A cooling loop's 3/8 inch tube has to be joined to a brass elbow.

1. Elbow: port Rp 3/8, thread 11 mm deep, in a round face 22.5 mm across. The joint is made with thread tape.
2. Tube: 9.53 mm outside, with a compression nut 9/16-20 and ferrule. The ferrule seats in a cone that narrows from 11.8 to 9.6 mm over 3 mm; the tube goes 11 mm deep.
3. A spanner must hold this part while the nut is tightened, clear of the elbow's face.
4. Flow 2 l/min of inhibited water at 6 bar; the passage should not be narrower than 5 mm.
5. It may stand out up to 35 mm from the elbow.
6. 200 a year.

Everything here is round except the spanner's grip, so I turn it from 18 mm hexagon bar. Brass C360 cuts fast, bears the water and suits the brass elbow.

One end is a taper R 3/8 thread, 11 mm long, on a stud 16 mm long. About 8.5 mm screws in, which leaves the hexagon 7.5 mm off the elbow's face, with room for the tape and a spanner. The hexagon is 6.5 mm long.

The other end, 13.5 mm long, has the 9/16-20 thread with a 2.5 mm relief behind it, the ferrule's cone and a 9.6 mm socket in which the tube stops at 11 mm. A 7.1 mm bore runs through, so 2 l/min passes at 0.8 m/s. Overall it is 36 mm long and stands out 27.5 mm.

CAD program (FreeCAD, mm):

```python
"""Supply adapter."""

import math

import FreeCAD as App
import Part
from FreeCAD import Vector

R_1_8, R_3_8, R_1_2 = (9.73, 0.907), (16.66, 1.337), (20.96, 1.814)  # pipe threads, ISO 7-1: taper R in parallel Rp
SCREWED_IN, WRENCHED = {R_1_8: 6, R_3_8: 8.5, R_1_2: 10.5}, 1.5  # in all, and of that past hand-tight
THREADED = {R_1_8: 8, R_3_8: 11, R_1_2: 14.5}  # gauge length and fitting allowance
TUBE_FITTING = (14.29, 1.27)  # 9/16-20 of a 3/8 inch compression fitting
SUPPLY_ADAPTER = (R_3_8, 18, 16, 6.5)
ADAPTER_END, ADAPTER_BORE = 13.5, 7.1


def corners(profile):
    """The profile's points, with its chamfers cut."""
    points = []
    for k, (d, z, *cut) in enumerate(profile):
        if not cut:
            points.append((d, z))
            continue
        for d1, z1, *_ in (profile[k - 1], profile[(k + 1) % len(profile)]):
            share = cut[0] / math.dist((d / 2, z), (d1 / 2, z1))
            points.append((d + (d1 - d) * share, z + (z1 - z) * share))
    return points


def section(profile):
    points = [Vector(d / 2, 0, z) for d, z in corners(profile)]
    return Part.Face(Part.makePolygon(points + points[:1]))


def taper(thread, z):
    """Major diameter of a male pipe thread, z from its small end."""
    return thread[0] + (z - SCREWED_IN[thread] + WRENCHED) / 16


def hexagon(piece, across_flats):
    """Trims the piece to its hexagon bar."""
    radius = across_flats / 2 / math.cos(math.radians(30))
    points = [Vector(radius * math.cos(math.radians(a)), radius * math.sin(math.radians(a)), -100)
              for a in range(0, 360, 60)]
    bar = Part.Face(Part.makePolygon(points + points[:1])).extrude(Vector(0, 0, 200))
    return piece.common(bar)


def hex_rows(across_flats, start, end):
    """Profile of a hexagon's blank, chamfered at 30 degrees."""
    inner, outer = across_flats - 0.4, 1.2 * across_flats
    rise = (outer - inner) / 2 * math.tan(math.radians(30))
    return [(inner, start), (outer, start + rise), (outer, end - rise), (inner, end)]


def fitting_rows(start, end):
    """The 3/8 inch compression end: relief, thread, ferrule cone and tube socket."""
    d = TUBE_FITTING[0]
    return [(12.4, start), (12.4, start + 2.5), (d, start + 2.5), (d, end, 0.8),
            (11.8, end), (9.6, end - 3), (9.6, end - 11), (ADAPTER_BORE, end - 11)]


def adapter_profile(thread, across_flats, stud, head):
    large = taper(thread, THREADED[thread])
    return [(ADAPTER_BORE, 0), (taper(thread, 0), 0, 1.2), (large, THREADED[thread]), (large, stud),
            *hex_rows(across_flats, stud, stud + head), *fitting_rows(stud + head, stud + head + ADAPTER_END)]


def make_hose_adapter(thread, across_flats, stud, head):
    profile = section(adapter_profile(thread, across_flats, stud, head))
    adapter = profile.revolve(Vector(0, 0, 0), Vector(0, 0, 1), 360)
    return hexagon(adapter, across_flats)


result = make_hose_adapter(*SUPPLY_ADAPTER)
Part.show(result)
```
